Needed: the operator's panel of a benchtop robot, 600 a year. It covers the right of a plastic front that leans back 17°, and carries controls that are pressed and twisted by hand.

x is from the machine's middle, y up the slope from its lower edge, in mm.
- Fixing holes in the plastic: x -6 and 164, y 7 and 66. No screws may show.
- Deck level is 74 up the slope; the deck starts 26 behind that edge, over a recess 2 deep that ends at x 172.3. A fascia ends at x -16.
- Circuit board, 6.5 behind the panel, M3 at (-6, 57), (69, 57), (-6, 34), (69, 16). It carries a display 50.3 x 19 at (26, 52), lamps at x 14, 22, 30, 38 and y 38, a D-sub 25 at (17, 21), and a port and switch within 17 x 18 at (55, 22).
- Buttons with M16 threads: start (104, 22), stop (154, 25), the latter with a key 1.3 wide.
- Snap-in selector 16 x 15 at (127, 22).
- Earth wire, M4, near (116, 36).

Every control has to line up with one sheet, so all openings are laser-cut in a single setting. The sheet is 1.5 mm 5052, folded once and painted. Its face is 186 mm wide, from x = -14 to 172, which leaves a 2 mm seam to the fascia. The top turns through 73° and lies level with the deck.

The display opening is 51.3 x 20 mm, 0.5 mm larger all round, because the board's position varies a little. The selector's is only 0.2 mm larger per side, as its clips grip the edges. The buttons get 16.2 mm holes. A keyway 1.7 mm wide above the stop button's hole keeps its body from turning when the head is twisted free.

Four 4.2 mm holes take clinched standoffs for the board, four of 3 mm take clinched fixing studs, and one of 4 mm the earth stud. All are fastened from behind, so no screws show.

The part in FreeCAD (millimetres):

```python
"""Control panel."""

import math
import FreeCAD as App
import Part
from FreeCAD import Vector

CLINCH_HOLE = 4.2  # for self-clinching M3 nuts and standoffs
LIGHT_SHEET = 1.5
HALF_SHEET = LIGHT_SHEET / 2
BEZEL_SLOPE = 17
PANEL_HALF = 172
PANEL_SEAM = -15
PANEL_GAP = 2
PANEL_LOW = 2
PANEL_HIGH = 73.2
PANEL_RETURN = 27
STUD_ROWS = (7, 66)
PANEL_STUD_X = (-6, 164)
DISPLAY_AT, DISPLAY_SIZE = (26, 52), (50.3, 19)
LAMPS = [(14 + 8 * k, 38) for k in range(4)]
PENDANT_AT, PENDANT_SCREWS, PENDANT_WINDOW = (17, 21), 47.04, (42.5, 11.4)  # D-sub 25, mounted from behind
PORT_AT = (55, 22)
PORT_SIZE = (17, 18)
START_AT, SELECTOR_AT, STOP_AT = (104, 22), (127, 22), (154, 25)
BUTTON_THREAD = 16
SELECTOR_BODY = (16, 15)
STOP_KEY = (1.7, 9.8)  # keyway that holds the stop button while it is twisted free
PANEL_BOARD_HOLES = [(-6, 57), (69, 57), (-6, 34), (69, 16)]
PANEL_EARTH = (116, 36)
X = Vector(1, 0, 0)
Z = Vector(0, 0, 1)


def rod(points, d, length):
    return [Part.makeCylinder(d / 2, length, Vector(x, y, 0)) for x, y in points]


def rounded_box(middle, wide, high, radius):
    corner = Vector(middle[0] - wide / 2, middle[1] - high / 2, 0)
    box = Part.makeBox(wide, high, LIGHT_SHEET, corner)
    upright = [e for e in box.Edges if e.BoundBox.ZLength > LIGHT_SHEET / 2]
    return box.makeFillet(radius, upright)


def slot(middle, spacing, d):
    x, y = middle
    left, right, r = x - spacing / 2, x + spacing / 2, d / 2
    a, b = Vector(left, y - r, 0), Vector(right, y - r, 0)
    c, e = Vector(right, y + r, 0), Vector(left, y + r, 0)
    wire = Part.Wire([
        Part.LineSegment(a, b).toShape(),
        Part.Arc(b, Vector(right + r, y, 0), c).toShape(),
        Part.LineSegment(c, e).toShape(),
        Part.Arc(e, Vector(left - r, y, 0), a).toShape(),
    ])
    return Part.Face(wire).extrude(Z * LIGHT_SHEET)


def bent_section(line, sheet=LIGHT_SHEET):
    """Sheet folded along its middle line, with an inside radius of one thickness."""
    start, corner, end = [Vector(0, y, z) for y, z in line]
    n1 = X.cross((corner - start).normalize())
    n2 = X.cross((end - corner).normalize())
    centre = corner - (n1 + n2) * (1.5 * sheet / (1 + n1.dot(n2)))
    middle = (n1 + n2).normalize()
    inside, outside = sheet, 2 * sheet

    p1 = start + n1 * (sheet / 2)
    p2 = centre + n1 * outside
    p3 = centre + n2 * outside
    p4 = end + n2 * (sheet / 2)
    p5 = end - n2 * (sheet / 2)
    p6 = centre + n2 * inside
    p7 = centre + n1 * inside
    p8 = start - n1 * (sheet / 2)
    return Part.Face(Part.Wire([
        Part.LineSegment(p1, p2).toShape(),
        Part.Arc(p2, centre + middle * outside, p3).toShape(),
        Part.LineSegment(p3, p4).toShape(),
        Part.LineSegment(p4, p5).toShape(),
        Part.LineSegment(p5, p6).toShape(),
        Part.Arc(p6, centre + middle * inside, p7).toShape(),
        Part.LineSegment(p7, p8).toShape(),
        Part.LineSegment(p8, p1).toShape(),
    ]))


PANEL_LINE = [(PANEL_LOW, HALF_SHEET), (PANEL_HIGH, HALF_SHEET),
              (PANEL_HIGH + PANEL_RETURN * math.sin(math.radians(BEZEL_SLOPE)), HALF_SHEET - PANEL_RETURN * math.cos(math.radians(BEZEL_SLOPE)))]


def panel_blank(xs, stud_x):
    """A sloping face whose top edge is folded back level with the deck."""
    blank = bent_section(PANEL_LINE).translated(X * xs[0]).extrude(X * (xs[1] - xs[0]))
    return blank.cut(rod([(x, y) for x in stud_x for y in STUD_ROWS], 3, LIGHT_SHEET))


panel = panel_blank((PANEL_SEAM + PANEL_GAP / 2, PANEL_HALF), PANEL_STUD_X)

openings = []
for middle, (wide, high) in ((DISPLAY_AT, [s + 1 for s in DISPLAY_SIZE]), (PENDANT_AT, PENDANT_WINDOW), (PORT_AT, PORT_SIZE),
                             (SELECTOR_AT, [s + 0.4 for s in SELECTOR_BODY])):
    openings.append(rounded_box(middle, wide, high, 0.5))
openings.append(slot(PENDANT_AT, PENDANT_SCREWS, 5.2))
openings.append(Part.makeBox(STOP_KEY[0], STOP_KEY[1], LIGHT_SHEET, Vector(STOP_AT[0] - STOP_KEY[0] / 2, STOP_AT[1], 0)))
for points, d in ((LAMPS, 4), ((START_AT, STOP_AT), BUTTON_THREAD + 0.2), (PANEL_BOARD_HOLES, CLINCH_HOLE), ([PANEL_EARTH], 4)):
    openings += rod(points, d, LIGHT_SHEET)

result = panel.cut(openings).removeSplitter()
Part.show(result)
```
